A waste bin, 211 x 141 x 100 mm, leaves our lab robot through a hatch in the side wall. The wall is 1 mm steel with an opening 386 mm wide and 438 high, corners of radius 26. The frame goes behind it, stiffens its edge and gives the hatch a seat.

Measure from the opening's edges and the wall's inner face. The shut hatch's back lies 0.5 mm inside that face. A foam gasket 6 mm wide and 3 thick should be squeezed to 2 mm between hatch and frame. The latch's cam grips 5 mm inside the face and reaches 7 mm past the front edge. Two hinge arms curve round the frame's rear side with an inside radius of 30 mm; their axis is 16 mm behind the rear edge and 9 mm inside the face. Hinge plates on the wall start 8.5 mm behind that edge.

Someone may pull the locked hatch with 30 N. Plan for 300 frames a year.

The gasket needs a level seat without joints, so the frame is one closed ring, milled from aluminium 6061-T6 and anodised. It measures 402 x 454 mm and is 5 mm thick, which is where the cam grips.

The ring is 16 mm wide. Its outer 8 mm lie against the back of the wall and are bonded there, so no screws show outside. The inner 8 mm are cut down by 2.5 mm and carry the gasket. The hatch's back stands 0.5 mm into that step, which leaves the 2 mm asked for.

At the rear, the outer edge stops 0.5 mm short of the hinge plates. The ring's farthest corner is √(24² + 6.5²) = 24.9 mm from the hinge axis, so the 30 mm arms pass with 5 mm to spare.

Pulling on the locked hatch makes the cam press the frame outward, at worst on its inner edge, 8 mm inside the opening. This tilts the ring and pries at the bond's outer rim. The bond's middle is 12 mm from that edge, so the moment on it is 30 x 12 = 360 N mm. If only 20 mm of the ring's length bear it, the pull at the rim is 360 / (20 x 8² / 6) = 1.7 MPa, less the 30 / (20 x 8) = 0.2 MPa with which the cam presses the ring to the wall. That leaves 1.5 MPa, which an epoxy bond holds easily. The clear opening is 370 x 422 mm, ample for the bin and a hand.

The model, in FreeCAD:

```python
"""Hatch frame.

x runs rearward from the robot's door face and y up from the bench; HATCH gives the opening's edges so.
z = 0 is the side that the cam grips, and z = 5 lies against the wall's inner face.
"""

import FreeCAD as App
import Part
from FreeCAD import Vector

HATCH = (194, 580, 265, 703)
HATCH_R = 26
JAMB_T = 5
REBATE = 2.5


def layer(a0, a1, b0, b1, r, a, b, grow=0):
    """Makes a block with rounded upright edges from a to b along z."""
    w, h = a1 - a0 + 2 * grow, b1 - b0 + 2 * grow
    box = Part.makeBox(w, h, b - a, Vector(a0 - grow, b0 - grow, a))
    upright = [e for e in box.Edges if e.BoundBox.ZLength > (b - a) / 2]
    return box.makeFillet(r, upright)


frame = layer(*HATCH, HATCH_R + 8, 0, JAMB_T, 8)
frame = frame.cut(layer(*HATCH, HATCH_R, JAMB_T - REBATE, JAMB_T))
frame = frame.cut(layer(*HATCH, HATCH_R - 8, 0, JAMB_T, -8))

result = frame.removeSplitter()
Part.show(result)
```
